Design the upper half of a toy's control case, 50,000 a year, no side cores. x is from the centre line, y from the head end, z from the underside.

The lower half ends at z = 6.6, level with the board's top: 53 × 80 mm, corner radius 5. Tapping screws, 2.2 mm, rise at (±17, 7.5) and (±10.8, 69) to z = 11.2.

Four AAA cells (10.5 × 44.5) lie side by side above the board, between 0.4 mm contact plates, with springs pressed from 7.2 to about 4.2 mm. Two plates have tails into the board at (±16.2, 24.2). A reversed cell, button at least 0.8 mm high, mustn't connect. The 1.5 mm door has 8 mm tongues at x = ±12 and an M2.5 screw at (0, 20.8).

An infrared receiver, within 5.3 mm of (7, 9, 17.6), must see all round. Switch lever: (−6.5, 8), 2 mm travel. Lamp, 3 mm: (−7.5, 14.5). Keyed plugs, 5.08 × 2.54, enter both sides at y = 16.

I mould it in smoked translucent ABS, so infrared passes through a dome of 5.4 mm inner radius and 1.2 mm wall over the receiver.

The cells lie in a well open to the top, with its floor at z = 11.5, which keeps them apart from the board. Grooved ribs hold the contact plates. With play and draft, their lips stand 0.6 to 0.73 mm in front of the plates, less than a button's 0.8 mm, so a good cell connects, with as little as 0.07 mm to spare, and a reversed one rests on the lips. Scatter in moulding can use that up, so `GROOVE_LIP` must come down from 0.6 to 0.5 before the mould is cut: the button gains 0.1 mm, and a reversed cell still stays about 0.5 mm off the plate.

The rear screws' pilot holes end at z = 11.7, just above the well's floor. Small caps close them, in the hollow between neighbouring cells.

The door's tongues slide under two keepers. The space under each opens down into the case, so the mould's core forms it without side cores. A boss takes a brass insert for the door's screw, because that thread is used at every change of cells. The plug notches open at the rim for the same moulding reason.

CAD program (CadQuery, mm):

```python
"""Controller lid. Smoked and translucent like the base, so the handset's light passes its dome from every side."""

import cadquery as cq
from math import radians, sqrt, tan

CORNER = 0.4
DRAFT = 1
RIB_DRAFT = 0.5
PLAY = 0.2  # of a running fit between moulded pieces
RIB = 1.2
LONG_SCREW = 8
PILOT = 1.75
TIP_ROOM = 0.5
BOSS = 4.6
CASE_WIDTH = 53
CASE_LENGTH = 80
CASE_HEIGHT = 14
CASE_CORNER = 5
CASE_EDGE = 1.2
CASE_WALL = 1.6
CASE_SCREW_SEAT = 3.2
BOARD_SIZE = (47, 71, 1.6)
BOARD_Z = 5
BOARD_TOP = BOARD_Z + BOARD_SIZE[2]
CELL_LENGTH = 44.3
CELL_PITCH = 10.8
CELLS_X = [(k - 1.5) * CELL_PITCH for k in range(4)]
CONTACT_THICK = 0.4
CONTACT_HEIGHT = 9
CONTACT_TAIL = (1.2, 8)
GROOVE_LAP = 1
GROOVE_PLAY = 0.05
GROOVE_LIP = 0.6  # under the least nub of 0.8: a cell put in backwards stays off the plate
SPRING_FITTED = 4.2
BAY_WIDTH = 4 * CELL_PITCH + 2 * PLAY
BAY_LENGTH = CELL_LENGTH + SPRING_FITTED + 2 * CONTACT_THICK
BAY_Y = 24
BAY_FLOOR = 11.5
BAY_TOP = 22.4
BAY_WALL = 1.3
DIVIDER_HEIGHT = 3
DIVIDER_GAP = 3.4  # to the ends of the well
BAY_END = BAY_Y + BAY_LENGTH
SCREW_CAP = (4, 1)  # closes the rear screw holes: across, high
CASE_SCREWS = [(-17, 7.5), (17, 7.5), (-CELL_PITCH, 69), (CELL_PITCH, 69)]
TAILS = [(x, BAY_Y + CONTACT_THICK / 2) for x in (CELLS_X[0], CELLS_X[3])]
DOOR_THICK = 1.5
DOOR_SCREW_AT = (0, BAY_Y - 3.2)
INSERT = (3.5, 4)
INSERT_BOSS = 7
TONGUE = (8, 2.5)  # wide, long
TONGUES_X = (-12, 12)
TONGUE_PLAY = 0.1  # under the keeper's roof
KEEPER_GAP = 0.5  # to the door's edge
DOOR_END = BAY_END + BAY_WALL
PIN_PITCH = 2.54
PLUG_KEY = (0.8, 0.5)
PLUG_Y = 16
PORT_PLAY = 0.4  # round what the board carries through the lid
SWITCH_AT = (-6.5, 8)
SWITCH_SLOT = (5, 2.8)
RECEIVER_AT = (7, 5.4)  # its middle leg
DOME_AT = (RECEIVER_AT[0], 9)
DOME_Z = 17.6  # its centre
DOME_BORE = 10.8
DOME_WALL = 1.2
LAMP_AT = (-7.5, 14.5)
LAMP_D = 3
UP = (True, True, False)


def lean(height, angle=DRAFT):
    return height * tan(radians(angle))


def rib(x0, x1, y0, y1, tip, root, draft=RIB_DRAFT):
    """A rib with these sizes at its tip, drafted toward its root."""
    grow = 2 * lean(abs(root - tip), draft)
    wide, long = abs(x1 - x0), abs(y1 - y0)
    return (
        cq.Workplane("XY", origin=((x0 + x1) / 2, (y0 + y1) / 2, tip))
        .rect(wide, long)
        .workplane(offset=root - tip)
        .rect(wide + grow, long + grow)
        .loft(ruled=True)
    )


def post(across, tip, root, draft=RIB_DRAFT):
    """A round boss or core pin with that diameter at its tip, drafted toward its root."""
    r = across / 2
    corners = [(0, root), (r + lean(abs(root - tip), draft), root), (r, tip), (0, tip)]
    return cq.Workplane("XZ").polyline(corners).close().revolve(360, (0, 0, 0), (0, 1, 0))


def pilot(bottom, mouth):
    """The cored hole that a tapping screw cuts its thread in."""
    return post(PILOT - lean(abs(mouth - bottom), RIB_DRAFT), bottom, mouth)


def case_plan(inset=0):
    plan = (
        cq.Sketch()
        .rect(CASE_WIDTH - 2 * inset, CASE_LENGTH - 2 * inset)
        .vertices()
        .fillet(CASE_CORNER - inset)
    )
    return cq.Workplane("XY", origin=(0, CASE_LENGTH / 2, BOARD_TOP)).placeSketch(plan)


def bay_plan(outset, z):
    plan = (
        cq.Sketch()
        .rect(BAY_WIDTH + 2 * outset, BAY_LENGTH + 2 * outset)
        .vertices()
        .fillet(CORNER + outset)
    )
    return cq.Workplane("XY", origin=(0, BAY_Y + BAY_LENGTH / 2, z)).placeSketch(plan)


def plug_ports():
    """A keyed notch in each side of the lid."""
    sides = [(way * (CASE_WIDTH - CASE_WALL) / 2, 0) for way in (-1, 1)]
    return (
        cq.Workplane("XY", origin=(0, PLUG_Y, BOARD_TOP))
        .pushPoints(sides)
        .box(2 * CASE_WALL, 2 * PIN_PITCH + 2 * PORT_PLAY, PIN_PITCH + PORT_PLAY, centered=UP)
        .pushPoints(sides)
        .box(2 * CASE_WALL, PLUG_KEY[0] + 2 * PORT_PLAY, PIN_PITCH + PLUG_KEY[1] + PORT_PLAY, centered=UP)
    )


def dome(wall):
    """The receiver's dome with so much wall, from the lid's ceiling up; with none, the room inside it."""
    r, foot = DOME_BORE / 2 + wall, CASE_HEIGHT - CASE_WALL
    return (
        cq.Workplane("XZ")
        .moveTo(0, foot)
        .lineTo(r + lean(DOME_Z - foot), foot)
        .lineTo(r, DOME_Z)
        .threePointArc((r * sqrt(0.5), DOME_Z + r * sqrt(0.5)), (0, DOME_Z + r))
        .close()
        .revolve(360, (0, 0, 0), (0, 1, 0))
        .translate((*DOME_AT, 0))
    )


def keeper_room():
    """The shaft under one of the door's keepers, which opens into the case."""
    half, roof = TONGUE[0] / 2 + PLAY, BAY_TOP + DOOR_THICK + TONGUE_PLAY
    return rib(-half, half, KEEPER_GAP - TONGUE_PLAY, TONGUE[1] + PLAY, roof, CASE_HEIGHT - CASE_WALL)


def contact_width(cells):
    return cells * CELL_PITCH - RIB


CONTACTS = [(CELLS_X[0], BAY_Y, 1), (0, BAY_Y, 2), (CELLS_X[3], BAY_Y, 1),
            (-CELL_PITCH, BAY_END - CONTACT_THICK, 2), (CELL_PITCH, BAY_END - CONTACT_THICK, 2)]  # x, y, cells

ceiling, groove_top = CASE_HEIGHT - CASE_WALL, BAY_FLOOR + CONTACT_HEIGHT
lid = case_plan().extrude(CASE_HEIGHT - BOARD_TOP, taper=DRAFT).faces(">Z").edges().fillet(CASE_EDGE)
lid = lid.cut(case_plan(CASE_WALL).extrude(ceiling - BOARD_TOP, taper=DRAFT))

# the battery well
lid = lid.union(bay_plan(BAY_WALL + PLAY, ceiling).extrude(BAY_TOP - ceiling, taper=RIB_DRAFT))
lid = lid.union(bay_plan(BAY_WALL + PLAY, ceiling).extrude(BAY_FLOOR - BAY_WALL - ceiling, taper=DRAFT))
lid = lid.union(post(INSERT_BOSS, BAY_TOP, CASE_HEIGHT).translate((*DOOR_SCREW_AT, 0)))
lid = lid.cut(
    bay_plan(lean(BAY_TOP - BAY_FLOOR, RIB_DRAFT), BAY_TOP).extrude(BAY_FLOOR - BAY_TOP, taper=RIB_DRAFT)
)
lid = lid.cut(
    cq.Workplane("XY", origin=(*DOOR_SCREW_AT, CASE_HEIGHT)).circle(INSERT[0] / 2).extrude(BAY_TOP - CASE_HEIGHT)
)

half, top = TONGUE[0] / 2 + PLAY + RIB, BAY_TOP + DOOR_THICK + TONGUE_PLAY + RIB
for x in TONGUES_X:  # keepers for the door's tongues
    at = (x, DOOR_END, 0)
    lid = lid.union(rib(-half, half, -KEEPER_GAP, TONGUE[1] + PLAY + RIB, top, CASE_HEIGHT).translate(at))
    lid = lid.cut(rib(-half - RIB, half + RIB, -BAY_WALL, KEEPER_GAP, BAY_TOP, top).translate(at))
    lid = lid.cut(keeper_room().translate(at))

lid = lid.union(dome(DOME_WALL)).cut(dome(0))

for x in (-CELL_PITCH, 0, CELL_PITCH):  # dividers between the cells
    lid = lid.union(
        rib(x - RIB / 2, x + RIB / 2, BAY_Y + DIVIDER_GAP, BAY_END - DIVIDER_GAP, BAY_FLOOR + DIVIDER_HEIGHT, BAY_FLOOR)
    )

for y, way, stems in ((BAY_Y, 1, (-CELL_PITCH, CELL_PITCH)), (BAY_END, -1, (0,))):  # grooved ribs for the contacts
    for x in (-2 * CELL_PITCH, *stems, 2 * CELL_PITCH):
        outer = RIB / 2 + (GROOVE_LAP if abs(x) < 2 * CELL_PITCH else 0)
        side = 1 if x >= 0 else -1
        lid = lid.union(
            rib(
                x - side * (RIB / 2 + GROOVE_LAP),
                x + side * outer,
                y - way * PLAY,
                y + way * (CONTACT_THICK + GROOVE_PLAY + GROOVE_LIP),
                groove_top,
                BAY_FLOOR,
            )
        )
for x, y, cells in CONTACTS:
    half, front = contact_width(cells) / 2 + GROOVE_PLAY, y - (GROOVE_PLAY if y > BAY_Y else 0)
    lid = lid.cut(rib(x - half, x + half, front, front + CONTACT_THICK + GROOVE_PLAY, BAY_FLOOR, groove_top))
for x, y in TAILS:
    lid = lid.cut(
        cq.Workplane("XY", origin=(x, BAY_Y + GROOVE_LAP / 2, BAY_FLOOR - BAY_WALL))
        .box(2 * CONTACT_TAIL[0], GROOVE_LAP, BAY_WALL, centered=UP)
    )

for x, y in CASE_SCREWS:
    lid = lid.union(post(BOSS, BOARD_TOP, ceiling if y < BAY_Y else BAY_FLOOR - BAY_WALL).translate((x, y, 0)))
    if y > BAY_Y:
        lid = lid.union(post(SCREW_CAP[0], BAY_FLOOR + SCREW_CAP[1], BAY_FLOOR).translate((x, y, 0)))
for x, y in CASE_SCREWS:
    lid = lid.cut(pilot(CASE_SCREW_SEAT + LONG_SCREW + TIP_ROOM, BOARD_TOP).translate((x, y, 0)))
lid = lid.cut(plug_ports())

# switch slot and lamp window
lid = lid.cut(
    cq.Workplane("XY", origin=(*SWITCH_AT, ceiling))
    .box(*SWITCH_SLOT, CASE_WALL, centered=UP)
    .edges("|Z")
    .fillet(CORNER)
)
lid = lid.cut(
    cq.Workplane("XY", origin=(*LAMP_AT, ceiling)).circle(LAMP_D / 2 + PORT_PLAY).extrude(CASE_WALL)
)

result = lid
```
